The outer half of a toy robot's wheel, which a child pulls on and off a magnetic drive plate. Origin: wheel axis at the joint with the inner half; z points outward.

- Four loose 10 mm steel balls, centres at (±14.5, ±14.5, 7.25), must stay in the wheel. The plate's magnets reach them from the axis side.
- Drive plate: 28.6 mm square, inside the wheel; its corners are hollowed to 5.1 mm radius round the balls; 0.07 N m at stall.
- Inner half: four hooks 4.4 mm wide, 14.6 to 16 mm from the axis at the middle of each side; barbs catch at z = 2.1. Its four collars, 10.2 mm outside and 7.4 mm inside, stand in the ball channels up to z = 3.8 and keep the balls up.
- Tyre: 53.2 mm bore, stretches about 2 percent; four lugs 14 mm wide, on the x and y axes, reach in to 26 mm radius and up to z = 1.
- The wheel leans 45° outward. The tyre's floor corner is at 30 mm radius, z = 7.6, and carries 2.5 N; nothing else may touch the floor.
- 20,000 a year.

The balls decide the shape. They go in from the joint side through 10.2 mm channels and stop under domed cups 0.95 mm thick. Each cup is cut away toward the axis, so the magnet can touch the ball, but the gap is narrower than the ball.

Leaning at 45°, a cup reaches (20.5 + 7.25) / √2 + 6.05 = 25.7 mm below the wheel centre and the tyre corner (29.95 + 7.6) / √2 = 26.55 mm. A thicker cup would eat into that 0.9 mm.

I mould the hub in ABS, parted at the joint face, so no slides are needed. The plate turns the wheel through the balls, 0.07 / (4 × 0.0205) = 0.85 N each: they take up their play within about 0.7°, before the plate can touch the opening. The 29.2 mm square opening fits round the plate with 0.3 mm to spare on each side. Its wall sweeps up to each cup and braces it.

The rim is 54.4 mm across. A 2 mm web gives the hooks their ledge, and ribs of 1.3 mm tie rim and opening together across open pockets. Rebates in the rim lock the tyre's lugs.

The part in FreeCAD (millimetres):

```python
"""Wheel hub."""

import math
import FreeCAD as App
import Part
from FreeCAD import Vector

PITCH = 29
GRID = PITCH / 2
BALL = 10
DRAFT = 0.6
SEAT = BALL / 2 + 0.1
WHEEL_W = GRID
TYRE_D = 60.5
RIM_D, OPENING, HUB_WALL = 54.4, 29.2, 1.4
WEB = 2
CUP_R, CUP_MOUTH = 6.05, 2.2
SADDLE_REACH, SADDLE_END, SADDLE_MIDDLE = 12, 5.4, 1  # the wall of the opening sweeps up from its middle to each cup
SPOKE_AT, SPOKE_T = 4.8, 1.3
POCKET_FILLET = 0.7
TONGUE_W = 4.4
TONGUE_TIP = 3.7
KEY_W, KEY_T, KEY_DEPTH = 14, 2, 1.2  # the tyre's lugs
SIGNS = (1, -1)
WHEEL_BALLS = [(sx * GRID, sy * GRID, WHEEL_W / 2) for sx in SIGNS for sy in SIGNS]
SLOPE = math.tan(math.radians(DRAFT))
UP = Vector(0, 0, 1)


def block(x0, x1, y0, y1, z0, z1):
    """A block that narrows from z0 to z1."""
    wires = []
    for z in (z0, z1):
        d = abs(z - z0) * SLOPE
        wires.append(Part.makePolygon([
            Vector(x0 + d, y0 + d, z),
            Vector(x1 - d, y0 + d, z),
            Vector(x1 - d, y1 - d, z),
            Vector(x0 + d, y1 - d, z),
            Vector(x0 + d, y0 + d, z),
        ]))
    return Part.makeLoft(wires, True, True)


def four(feature):
    return [feature.rotated(Vector(0, 0, 0), UP, turn) for turn in range(0, 360, 90)]


def arc(centre, start, end):
    """The shorter arc around centre from start to end."""
    middle = (start - centre) + (end - centre)
    middle.normalize()
    return Part.Arc(start, centre + middle * (start - centre).Length, end).toShape()


def rounded_outline(corners, centres, radius, z):
    """An outline with rounded corners, from the anticlockwise centres of its
    fillets and the centre of each side's arc (None for a straight side)."""
    sides = []
    for p, q, centre in zip(corners, corners[1:] + corners[:1], centres):
        outward = Vector(q.y - p.y, p.x - q.x, 0)
        outward.normalize()
        if centre is None:
            sides.append((p + outward * radius, q + outward * radius))
        else:
            ends = []
            for point in (p, q):
                normal = point - centre
                if normal.dot(outward) < 0:
                    normal = centre - point
                normal.normalize()
                ends.append(point + normal * radius)
            sides.append(tuple(ends))
    edges = []
    for i, (start, end) in enumerate(sides):
        following = (i + 1) % len(sides)
        if centres[i] is None:
            edges.append(Part.LineSegment(start, end).toShape())
        else:
            edges.append(arc(centres[i], start, end))
        edges.append(arc(corners[following], end, sides[following][0]))
    wire = Part.Wire(edges)
    wire.translate(Vector(0, 0, z))
    return wire


def pocket(corners, centres):
    """A pocket that narrows from the top of the rim down to the web."""
    depth = WHEEL_W / 2 - WEB
    top = rounded_outline(corners, centres, POCKET_FILLET, WHEEL_W / 2)
    bottom = rounded_outline(corners, centres, POCKET_FILLET - depth * SLOPE, WEB)
    return Part.makeLoft([top, bottom], True, True)


def pockets():
    """Three pockets on each side of the opening, between the spokes and the cups."""
    rim = RIM_D / 2 - HUB_WALL - POCKET_FILLET
    wall = OPENING / 2 + HUB_WALL + POCKET_FILLET
    cup_r = CUP_R + 0.1 + POCKET_FILLET
    axis = Vector(0, 0, 0)
    cup_centre = Vector(GRID, GRID, 0)

    y = SPOKE_AT - SPOKE_T / 2 - POCKET_FILLET
    x = math.sqrt(rim ** 2 - y ** 2)
    middle = pocket(
        [Vector(wall, -y, 0), Vector(x, -y, 0), Vector(x, y, 0), Vector(wall, y, 0)],
        [None, axis, None, None],
    )

    y = SPOKE_AT + SPOKE_T / 2 + POCKET_FILLET
    x = math.sqrt(rim ** 2 - y ** 2)
    reach = GRID * math.sqrt(2)
    angle = math.pi / 4 - math.acos((rim ** 2 + reach ** 2 - cup_r ** 2) / (2 * rim * reach))
    side = pocket(
        [
            Vector(wall, y, 0),
            Vector(x, y, 0),
            Vector(rim * math.cos(angle), rim * math.sin(angle), 0),
            Vector(wall, GRID - math.sqrt(cup_r ** 2 - (wall - GRID) ** 2), 0),
        ],
        [None, axis, cup_centre, None],
    )
    other_side = side.mirror(Vector(0, 0, 0), Vector(0, 1, 0))
    return four(middle) + four(side) + four(other_side)


def tyre_keys(play):
    width = KEY_W + 2 * play
    height = KEY_T / 2
    keys = Part.makeBox(width, TYRE_D, height, Vector(-width / 2, -TYRE_D / 2, 0))
    keys = keys.fuse(Part.makeBox(TYRE_D, width, height, Vector(-TYRE_D / 2, -width / 2, 0)))
    return keys.cut(Part.makeCylinder(RIM_D / 2 - KEY_DEPTH - play, height))


def wheel_half():
    """Rim and ribbed pockets, from the joint outward."""
    height = WHEEL_W / 2
    half = Part.makeCone(RIM_D / 2, RIM_D / 2 - height * SLOPE, height)
    half = half.cut(pockets())
    # rebates for the tyre's lugs
    return half.cut(tyre_keys(0.1))


def ball_channel():
    """The way of a captive ball from the hub's joint face up into its cup."""
    top = Vector(0, 0, SEAT)
    side = Vector(SEAT, 0, 0)
    outline = Part.makePolygon([top, Vector(0, 0, -WHEEL_W / 2), Vector(SEAT + 0.1, 0, -WHEEL_W / 2), side])
    profile = Part.Wire(outline.Edges + [arc(Vector(0, 0, 0), side, top)])
    return Part.Face(profile).revolve(Vector(0, 0, 0), UP, 360)


def tongue_gaps():
    return four(block(OPENING / 2 - 1, OPENING / 2 + HUB_WALL + 0.15, -TONGUE_W / 2 - 0.2, TONGUE_W / 2 + 0.2, 0, TONGUE_TIP + 0.2))


cup = Part.makeSphere(CUP_R, Vector(0, 0, 0), UP, 0, 90, 360)
cup_opening = Part.makeBox(2 * CUP_R, 4 * CUP_R, 4 * CUP_R, Vector(CUP_MOUTH, -2 * CUP_R, -2 * CUP_R))
cup_opening.rotate(Vector(CUP_MOUTH, 0, 0), Vector(0, 1, 0), -math.degrees(math.atan(0.15)))
cup = cup.cut(cup_opening)

y = OPENING / 2
left = Vector(-SADDLE_REACH, y, SADDLE_END)
right = Vector(SADDLE_REACH, y, SADDLE_END)
sweep = Part.Arc(left, Vector(0, y, SADDLE_MIDDLE), right).toShape()
outline = Part.makePolygon([right, Vector(SADDLE_REACH + 1, y, 0), Vector(-SADDLE_REACH - 1, y, 0), left])
saddle = Part.Face(Part.Wire([sweep] + outline.Edges)).extrude(Vector(0, 2 * HUB_WALL, 0))
saddle = saddle.common(block(-PITCH, PITCH, OPENING / 2 + 0.08, OPENING / 2 + HUB_WALL, 0, WHEEL_W))
saddle.translate(Vector(0, 0, WHEEL_W / 2))

cups = []
channels = []
channel = ball_channel()
for x, y, z in WHEEL_BALLS:
    toward_axis = App.Placement(Vector(x, y, z), App.Rotation(UP, math.degrees(math.atan2(-y, -x)))).toMatrix()
    cups.append(cup.transformed(toward_axis))
    channels.append(channel.transformed(toward_axis))

part = wheel_half().fuse(four(saddle) + cups)
part = part.cut(channels)
mouth = OPENING / 2 + WHEEL_W * SLOPE
part = part.cut(block(-mouth, mouth, -mouth, mouth, WHEEL_W, 0))
part = part.cut(tongue_gaps())

result = part.removeSplitter()
Part.show(result)
```
